- Datum: joint with the motor frame, z to the rear, y up.
- The part closes the frame and carries the rear bearing, encoder and encoder cover. 12,000 a year.
- Frame: 154 mm register, 6 deep to a shoulder with a 153.4 mm bore, four M8 screws on a 183 circle from 30°. Heads 13 × 8 on 2 mm washers, to be shrouded.
- Bearing: 62 × 16, z −12 to 4, free to slide, 1350 N radial. A wave spring behind it needs 2.5 mm.
- A 20 mm shaft neck passes through.
- Windings reach z −5.7 between radius 50 and 70.
- At z 11.5: encoder on two M3, 46 circle, 0°; board on four M3, 74 circle, 45°.
- Encoder cover: gasket face at z 8, 90 mm pilot bore, four M4 on a 109 circle at 45°. At the top its rim and gasket are 43 wide and reach y 65, round the shield screw.
- Shield screw M3 at (0, 51).
- Both joints keep out coolant to IP67.

So many seats and bosses on one plate call for a die casting, in A380. Machining then gives the fits.

The 153.98 mm spigot and the 62.03 bearing seat are both turned from the motor side, which keeps the bearing in line with the frame. A groove 1.5 deep takes a 2 mm O-ring at 24% squeeze. The 0.6 chamfer on the spigot's end clears the frame's shoulder by 0.3, so the joint faces meet first. The bearing puts only 1350/(62 × 16) = 1.4 MPa on its seat, so a hub wall of about 5 mm is enough. The seat runs to z 6.5, which leaves the spring its 2.5 mm.

The web is about 6 mm thick with eight ribs. Its deepest boss stops at z −4, clear of the windings. Cover screws go into blind threads, so they open no path inside. The encoder's two are tapped through the 5 mm bearing floor, where both sides are dry. Turrets to z 18.5 surround the M8 heads, which end at 18.

CAD program (CadQuery, mm):

```python
"""Rear bracket."""

from math import acos, cos, dist, radians, sin, tan
import cadquery as cq

SIDE = 180
TIE_R, TIE_ANGLE = 91.5, 30  # M8 screws that hold the bracket to the frame
STOCK = 0.6  # left on die castings where they are machined
CLEAR = {3: 3.4, 4: 4.5, 5: 5.5, 8: 9}  # clearance holes
PITCH = {3: 0.5, 4: 0.7, 5: 0.8, 8: 1.25}
TAP_DRILL = {3: 2.5, 4: 3.3, 8: 6.8}
REAR_BEARING, REAR_BEARING_AT = (30, 62, 16), 101  # 6206
WAVE_ROOM = 2.5
REAR_SEAT_R = REAR_BEARING[1] / 2 + 0.015
FRAME_END = 113
BARREL_R = 87.5
SIDE_ARM = 54.5
TOP_ARM = 57
REAR_BORE_R = 77
SPIGOT_L = 6
GROOVE_AT = 1.6
GROOVE_W = 2.7
GROOVE_DEEP = 1.5
REGISTER_PLAY = 0.01  # on the radius, H7/h6: keeps the bearing in line with the frame
REAR_SPIGOT_R = REAR_BORE_R - REGISTER_PLAY
COVER_SEAT, COVER_SEAT_OUT, PLATFORM, PLATFORM_R = 8, 70, 11.5, 45
PLATE_T, PLATE_PROUD, TURRET_R, TURRET_END = 6, 1.3, 9, 18.5  # the turrets shroud the heads of the frame screws
TURRET_BORE_R, TURRET_FLOOR = 7.5, 8
NECK_HOLE_R = 10.5
HUB_START, SEAT_FLOOR = REAR_BEARING_AT - FRAME_END - 1, REAR_BEARING_AT + REAR_BEARING[2] + WAVE_ROOM - FRAME_END
SHIELD_SCREW_AT, BRACKET_THREAD = (0, 51), 7.5
HOOD_PLAY = 0.08
HOOD_SCREW_R = 54.5
BASE_SCREW_R = 23
POST_R = 37


def polar(r, angle):
    return r * cos(radians(angle)), r * sin(radians(angle))


def circle_of(r, count, start=0):
    return [polar(r, start + 360 * k / count) for k in range(count)]


def blended(corners):
    """Each corner (x, y) or (x, y, radius) of a closed outline as one point, or as the start, middle and end of its arc."""
    out = []
    for before, (x, y, *radius), after in zip(corners[-1:] + corners[:-1], corners, corners[1:] + corners[:1]):
        here = cq.Vector(x, y)
        if not radius:
            out.append([(x, y)])
            continue
        a, b = ((cq.Vector(*other[:2]) - here).normalized() for other in (before, after))
        half = acos(a.dot(b)) / 2
        leg, rise = radius[0] / tan(half), radius[0] / sin(half) - radius[0]
        out.append([(p.x, p.y) for p in (here + a * leg, here + (a + b).normalized() * rise, here + b * leg)])
    return out


def outline(corners, plane):
    """A closed wire through corners (x, y) or (x, y, radius) on a workplane."""
    spots = blended(corners)
    wire = plane.moveTo(*spots[0][-1])
    for a, b in zip(spots, spots[1:] + spots[:1]):
        if dist(a[-1], b[0]) > 1e-6:
            wire = wire.lineTo(*b[0])
        if len(b) == 3:
            wire = wire.threePointArc(b[1], b[2])
    return wire.close()


def section(corners):
    """A half section (radius, z), to be revolved about Z."""
    return outline(corners, cq.Workplane("XZ"))


def ring(inner, outer, start, end):
    return section([(inner, start), (outer, start), (outer, end), (inner, end)])


def tapped(d, thread, drilled):
    """Half section of a blind tapped hole that goes down from z = 0."""
    core = TAP_DRILL[d] / 2
    return section([(0, 0), (d / 2, 0), (d / 2, -thread), (core, -thread), (core, -drilled), (0, -drilled - core * tan(radians(20)))])


def tapped_hole(d, thread):
    return tapped(d, thread, thread + 2 * PITCH[d]).revolve()


def copies(part, spots):
    """The part repeated at each spot."""
    return cq.Workplane("XY").pushPoints(spots).eachpoint(lambda loc: part.val().moved(loc))


TIES = circle_of(TIE_R, 4, TIE_ANGLE)
HOOD_SCREWS, BASE_SCREWS, POSTS = circle_of(HOOD_SCREW_R, 4, 45), circle_of(BASE_SCREW_R, 2), circle_of(POST_R, 4, 45)


def spigot(r, face, way):
    """Half section of what is turned off round a spigot with an O-ring groove; it stands on z = face and points along way."""
    steps = [(r, 0), (r, GROOVE_AT), (r - GROOVE_DEEP, GROOVE_AT), (r - GROOVE_DEEP, GROOVE_AT + GROOVE_W), (r, GROOVE_AT + GROOVE_W),
             (r, SPIGOT_L - 0.6), (r - 0.6, SPIGOT_L), (r - 8, SPIGOT_L), (r - 8, SPIGOT_L + 1), (SIDE, SPIGOT_L + 1), (SIDE, 0)]
    return section([(x, face + way * z) for x, z in steps])


def bracket_casting():
    s = STOCK
    plate = (
        cq.Sketch()
        .circle(BARREL_R)
        .rect(SIDE, 2 * (SIDE_ARM + PLATE_PROUD))
        .rect(2 * TOP_ARM, SIDE)
        .clean()
        .vertices("not (>X or <X or >Y or <Y)")
        .fillet(3)
        .reset()
        .vertices(">X or <X or >Y or <Y")
        .fillet(2)
        .reset()
    )
    casting = (
        cq.Workplane("XY", origin=(0, 0, -s))
        .placeSketch(plate)
        .extrude(PLATE_T + s, taper=2)
        .faces(">Z")
        .edges()
        .fillet(1)
        .cut(ring(0, REAR_BORE_R + 2, -s, PLATE_T).revolve())
    )
    # Spigot, web, bearing hub and the seats of encoder and cover
    casting = casting.union(
        section([(REAR_BORE_R + 2.5, -s), (REAR_BORE_R + s + 0.2, -s, 0.8), (REAR_BORE_R + s, -SPIGOT_L - s), (72.2, -SPIGOT_L - s), (71.7, 0.5, 1.5), (66, 0.5, 1),
                 (64.5, 2, 1), (44.5, 2, 1), (40, 6.5, 1), (36.6, 6.5, 1.5), (35.8, HUB_START - s, 1), (0, HUB_START - s), (0, PLATFORM + s),
                 (PLATFORM_R + s, PLATFORM + s), (PLATFORM_R + s + 0.2, COVER_SEAT + s, 0.8), (COVER_SEAT_OUT, COVER_SEAT + s),
                 (COVER_SEAT_OUT + 0.5, PLATE_T, 1), (REAR_BORE_R + 2.5, PLATE_T)]).revolve()
    )
    rib = outline([(-2, 7), (2, 7), (1.5, -2.5, 1), (-1.5, -2.5, 1)], cq.Workplane("YZ", origin=(33, 0, 0))).extrude(35)
    rib = rib.union(outline([(-1.9, 3), (1.9, 3), (1.4, -2, 1), (-1.4, -2, 1)], cq.Workplane("YZ", origin=(67, 0, 0))).extrude(7))
    for k in range(8):
        casting = casting.union(rib.rotate((0, 0, 0), (0, 0, 1), 22.5 + 45 * k))
    turret = section([(0, 1), (TURRET_R + 0.4, 1), (TURRET_R, TURRET_END, 0.8), (TURRET_BORE_R, TURRET_END),
                      (TURRET_BORE_R - 0.3, TURRET_FLOOR, 0.8), (0, TURRET_FLOOR)]).revolve()
    casting = casting.union(copies(turret, TIES))
    for r, spots, length in ((3.8, HOOD_SCREWS, 11.5), (3, [SHIELD_SCREW_AT], 11), (2.8, POSTS, 6.5)):
        boss = section([(0, 7.5 - length), (r, 7.5 - length), (r + 0.4, 7.5), (0, 7.5)]).revolve()
        casting = casting.union(copies(boss, spots))
    return casting.cut(
        section([(0, HUB_START - 1), (REAR_SEAT_R - s + 0.2, HUB_START - 1), (REAR_SEAT_R - s - 0.4, SEAT_FLOOR - s, 0.8), (NECK_HOLE_R - s - 0.4, SEAT_FLOOR - s),
                 (NECK_HOLE_R - s + 0.1, PLATFORM + 1), (0, PLATFORM + 1)]).revolve()
    )


platform = PLATFORM_R - HOOD_PLAY
bracket = (
    bracket_casting()
    .cut(
        section([(0, HUB_START - 1), (38, HUB_START - 1), (38, HUB_START), (REAR_SEAT_R + 0.6, HUB_START), (REAR_SEAT_R, HUB_START + 0.6), (REAR_SEAT_R, SEAT_FLOOR),
                 (NECK_HOLE_R, SEAT_FLOOR), (NECK_HOLE_R, PLATFORM), (platform - 0.5, PLATFORM),
                 (platform, PLATFORM - 0.5), (platform, COVER_SEAT), (REAR_BORE_R, COVER_SEAT), (REAR_BORE_R, PLATFORM + 1), (0, PLATFORM + 1)]).revolve()
    )
    .cut(spigot(REAR_SPIGOT_R, 0, -1).revolve())
    .cut(cq.Workplane("XY", origin=(0, 0, -1)).pushPoints(TIES).circle(CLEAR[8] / 2).extrude(TURRET_END))
)
for d, spots, z in ((4, HOOD_SCREWS, COVER_SEAT), (3, BASE_SCREWS + POSTS, PLATFORM), (3, [SHIELD_SCREW_AT], COVER_SEAT)):
    bracket = bracket.cut(copies(tapped_hole(d, BRACKET_THREAD), [(x, y, z) for x, y in spots]))

result = bracket
```
